Four small gearmotors lie partly sunk in the back of a robotic hand's palm frame, and one cover must hold them there against their torque of up to 0.12 N·m each. With x across the palm and y up from the wrist's mounting face, their output faces are centred at (-29.4, 110.4), (-5.9, 113.2), (15.5, 109.9) and (31.4, 100.1) mm. From there the bodies, 12 wide, 10 thick and 24 long, run down along axes whose tops lean -5.4°, 2.3°, 12.6° and 19.6° toward +x, 2.5 mm behind the frame's flat back. Terminals stand 1.5 mm out of the lower ends. The frame has 1.7 mm pilot holes at (-17, 95), (2.9, 96.5) and (35.9, 81.4), and a 2.2 mm thread-forming screw comes through it at (-37.3, 93.6), 4.4 mm proud. Three 0.6 mm sensor wires per finger pass each 9 mm worm above its motor, 5 mm to the +x side of its axis and 6.55 mm behind it, and must not touch it. On the frame, a 13.6 mm bearing ring round each worm starts 18.8 mm above the motor's output face. Dry rooms; 20 a year.

Four motors at four angles need four pockets that agree with the frame, so one piece carries them all. At 20 a year a mould can't pay. Nylon powder printing makes the pockets and wire guards together, with no draft.

Each hood is 16.6 mm wide and stands 9.5 mm off the frame. Its pocket leaves 0.15 mm a side round the motor and 0.4 mm at the end, with walls of 2.15 mm beside the can (1.0 mm at the sunk screw head between the two middle hoods) and 1.85 mm behind it (1.1 mm under the wires' groove). The flat sides of the pocket take the motor's torque. A slot through the end wall lets the terminals out.

Solid webs join the hoods. Three screws pass 3 mm of material into the frame's pilots; the fourth bites in a 4.8 mm ear.

The sensor wires lie in a 2.1 mm wide groove, open at the back so that they are laid in, not threaded. The groove runs on above the motor as a guard, whose wall stays 0.6 mm off the worm.

CAD program (CadQuery, mm):

```python
"""Motor cover. x across the palm, y up from the wrist's mounting face, z toward the palm side; the frame's flat back is at z = -7."""

import math
import cadquery as cq

PLAY = 0.25  # a side, between printed pieces that slide
PILOT = 1.7
TAPPER_CLEAR = 2.4
TAPPER_HEAD = 4.6
LEAD_IN = 0.3
MOTOR_THICK = 10
MOTOR_WIDE = 12
CAN_LONG = 15
GEARBOX_LONG = 9
MOTOR_PLAY = 0.15
MOTOR_LONG = GEARBOX_LONG + CAN_LONG
MOTOR_END_PLAY = 0.4  # behind a can that lies in a printed pocket
TERMINAL_SPAN = 7
BACK_FACE = -7
COVER_BACK = -16.5
FRAME_SCREW = (-37.3, 93.6)  # also holds the cover
COVER_SCREWS, COVER_SEAT, COVER_EAR = [(-17, 95), (2.9, 96.5), (35.9, 81.4)], -10, -11.8
INDEX, MIDDLE, RING, LITTLE = (-33.3, 151.2, -5.4), (-4.3, 154.2, 2.3), (24.4, 149.9, 12.6), (45.2, 138.7, 19.6)  # x, y, lean
FINGERS = [INDEX, MIDDLE, RING, LITTLE]
KNUCKLE_LEVEL = -0.5
BLOCK_LOW = -15.8
WORM_AXIS, MOTOR_FACE = 9, -41
WORM_OUTER = 9
HOUSING_LOW = -22.2
RAIL_HALF = 6.6
BLOCK_HALF = 8.3
HOOD_TOP, HOOD_LIP, HOOD_END, HOOD_WEB, HOOD_BACK = -38.8, -35, -67.3, -52, 7
WIRE = 0.6
SENSOR_LANE = 5.05
SENSOR_BACK = 15.55
DUCT, DUCT_WALL, GUARD_WALL = 2.1, 0.85, 5.1  # the sensor wires are laid from behind into a groove of the motor cover, which guards them from the worm

BACK = KNUCKLE_LEVEL - BACK_FACE  # from the knuckles' level back to the frame's flat back


def on_plan(finger, across, along):
    x, y, lean = finger
    c, s = math.cos(math.radians(-lean)), math.sin(math.radians(-lean))
    return x + across * c - along * s, y + across * s + along * c


def worm_axis(finger, start):
    """The workplane square to a finger's worm, at start along it; its own y points to -z."""
    x, y, lean = finger
    c, s = math.cos(math.radians(-lean)), math.sin(math.radians(-lean))
    plane = cq.Plane(origin=(x, y, KNUCKLE_LEVEL - WORM_AXIS), xDir=(c, s, 0), normal=(-s, c, 0))
    return cq.Workplane(plane).workplane(offset=start)


def block(finger, x0, x1, y0, y1, start, end):
    return worm_axis(finger, start).moveTo((x0 + x1) / 2, (y0 + y1) / 2).rect(x1 - x0, y1 - y0).extrude(end - start)


def bar(a, b, wide, start, end):
    angle = math.degrees(math.atan2(b[1] - a[1], b[0] - a[0]))
    middle = ((a[0] + b[0]) / 2, (a[1] + b[1]) / 2, start)
    return cq.Workplane("XY", origin=middle).slot2D(math.dist(a, b) + wide, wide, angle).extrude(end - start)


def discs(diameter, centres, start, end):
    return cq.Workplane("XY", origin=(0, 0, start)).pushPoints(centres).circle(diameter / 2).extrude(end - start)


def finger_drive_room(body, finger):
    """Cuts the trough of a finger's worm and the pocket of its gearmotor."""
    trough = worm_axis(finger, HOUSING_LOW).circle((WORM_OUTER + 1) / 2).extrude(MOTOR_FACE - HOUSING_LOW)
    half, joint = MOTOR_WIDE / 2 + MOTOR_PLAY + LEAD_IN, BACK - WORM_AXIS
    depth = MOTOR_LONG + MOTOR_END_PLAY
    motor = worm_axis(finger, MOTOR_FACE).rect(MOTOR_WIDE + 2 * MOTOR_PLAY, MOTOR_THICK + 2 * MOTOR_PLAY).extrude(-depth)
    mouth = (
        worm_axis(finger, MOTOR_FACE)
        .polyline([(half, joint), (half - 1, joint + 1), (1 - half, joint + 1), (-half, joint), (1 - half, joint - 1), (half - 1, joint - 1)])
        .close()
        .extrude(-depth)
    )
    return body.cut(trough).cut(motor).cut(mouth)


hood = [(-BLOCK_HALF, BACK - WORM_AXIS), (BLOCK_HALF, BACK - WORM_AXIS), (BLOCK_HALF, HOOD_BACK - 1.4), (BLOCK_HALF - 1.4, HOOD_BACK), (1.4 - BLOCK_HALF, HOOD_BACK),
        (-BLOCK_HALF, HOOD_BACK - 1.4)]
duct = (SENSOR_LANE - DUCT / 2, SENSOR_LANE + DUCT / 2, SENSOR_BACK - WORM_AXIS - WIRE / 2, HOOD_BACK + 1)
guard = (SENSOR_LANE - DUCT / 2 - DUCT_WALL, SENSOR_LANE + DUCT / 2 + DUCT_WALL, SENSOR_BACK - WORM_AXIS - WIRE / 2 - DUCT_WALL, HOOD_BACK)
wall = (GUARD_WALL, RAIL_HALF, BACK - WORM_AXIS, HOOD_BACK)

cover = cq.Workplane("XY")
for finger in FINGERS:
    cover = (
        cover.union(worm_axis(finger, HOOD_END).polyline(hood).close().extrude(HOOD_TOP - HOOD_END))
        .union(block(finger, -6.6, 6.6, 5.2, HOOD_BACK, HOOD_TOP, HOOD_LIP))
        # the wires' guard, on a wall that stands on the frame
        .union(block(finger, *guard, HOOD_TOP, HOUSING_LOW - PLAY))
        .union(block(finger, *wall, HOOD_TOP, HOUSING_LOW - PLAY))
    )
for left, right in zip(FINGERS, FINGERS[1:]):
    tops = (-45, HOOD_TOP) if right is LITTLE else (HOOD_WEB, HOOD_WEB)
    web = (
        cq.Workplane("XY", origin=(0, 0, BACK_FACE))
        .polyline([on_plan(left, 7, HOOD_END), on_plan(right, -7, HOOD_END), on_plan(right, -7, tops[1]), on_plan(left, 7, tops[0])])
        .close()
        .extrude(COVER_BACK + 1.6 - BACK_FACE)
    )
    cover = cover.union(web)
cover = cover.union(bar(FRAME_SCREW, on_plan(INDEX, -5, -57), 5.6, BACK_FACE, COVER_EAR))
cover = cover.union(bar(COVER_SCREWS[-1], on_plan(LITTLE, 5, -57), 6, BACK_FACE, COVER_SEAT))

for finger in FINGERS:
    cover = finger_drive_room(cover, finger)
    cover = cover.cut(block(finger, -(TERMINAL_SPAN + 3) / 2, (TERMINAL_SPAN + 3) / 2, -3, 3, HOOD_END - 1, MOTOR_FACE - MOTOR_LONG))
    cover = cover.cut(block(finger, *duct, HOOD_END - 1, BLOCK_LOW))
cover = cover.cut(discs(PILOT, [FRAME_SCREW], BACK_FACE, COVER_EAR))
cover = cover.cut(discs(TAPPER_CLEAR, COVER_SCREWS, BACK_FACE, COVER_SEAT))
cover = cover.cut(discs(TAPPER_HEAD - 0.2, COVER_SCREWS, COVER_SEAT, COVER_BACK))

result = cover
```
